- Job: a flow restrictor in a gas meter. It makes a small pressure drop that rises in step with flow, to drive gas through a sensor tube alongside.
- Flow: 30 standard litres a minute of dry nitrogen. The drop should be 80 to 150 Pa at one atmosphere, with a Reynolds number below 500.
- Datum: the shoulder in the meter body's bore, x pointing upstream.
- Bore: 22 mm from x = 0 to 32, then 22.4 mm up to the open end at x = 62. Below the shoulder it is 21 mm.
- Sensor ports: 2 mm holes into the bore at x = -4 and x = 36. Both must stay open.
- It must not shift or let gas creep round it. It goes in from the open end.
- Clean gas: no corrosion, no loose particles.
- 1,500 a year.

Drop in step with flow means laminar flow, so the gas is divided into narrow slits. There are 32, each 0.5 mm wide, at 1.2 mm pitch, with 252 mm of total height. Over 32 mm of length, 12μLQ/(wh³) gives about 110 Pa, and the Reynolds number is about 280.

The part is turned from 316L bar and slit with a saw. A saw needs a way out, so the slits run the full length and open at the side, 16 from each side, with a 3 mm spine between them. The bore closes their open edges.

Pressing all 32 mm would be hard to keep straight. Most of the length is 21.96 mm and slides. Only the last 5 mm, at the upstream end, is 22.04 mm and grips, and it passes the 22.4 mm entry freely. Both ends have 0.3 mm lead-in chamfers. The flow pushes the part onto its shoulder.

CAD program (CadQuery, mm):

```python
"""Bypass. z points upstream from the middle of its length, so the shoulder (the brief's x = 0) is at z = -16."""

import cadquery as cq

SHOULDER_TIGHT = 0.04
SLIP = 0.04
LEAD_IN = 0.3
BORE = 22
BYPASS_L, BYPASS_LAND, GROOVES, GROOVE_W, GROOVE_PITCH, SPINE = 32, 5, 16, 0.5, 1.2, 3

loose, tight, end = BORE - SLIP, BORE + SHOULDER_TIGHT, BYPASS_L / 2

bypass = (
    cq.Workplane("XZ")
    .moveTo(0, -end)
    .lineTo(loose / 2, -end)
    .lineTo(loose / 2, end - BYPASS_LAND - 1)
    .lineTo(tight / 2, end - BYPASS_LAND)
    .lineTo(tight / 2, end)
    .lineTo(0, end)
    .close()
    .revolve(360, (0, 0, 0), (0, 1, 0))
    .faces("<Z or >Z")
    .edges()
    .chamfer(LEAD_IN)
)

grooves = (
    cq.Workplane("XY")
    .rarray(BORE + SPINE, GROOVE_PITCH, 2, GROOVES)
    .rect(BORE, GROOVE_W)
    .extrude(BYPASS_L, both=True)
)

result = bypass.cut(grooves)
```
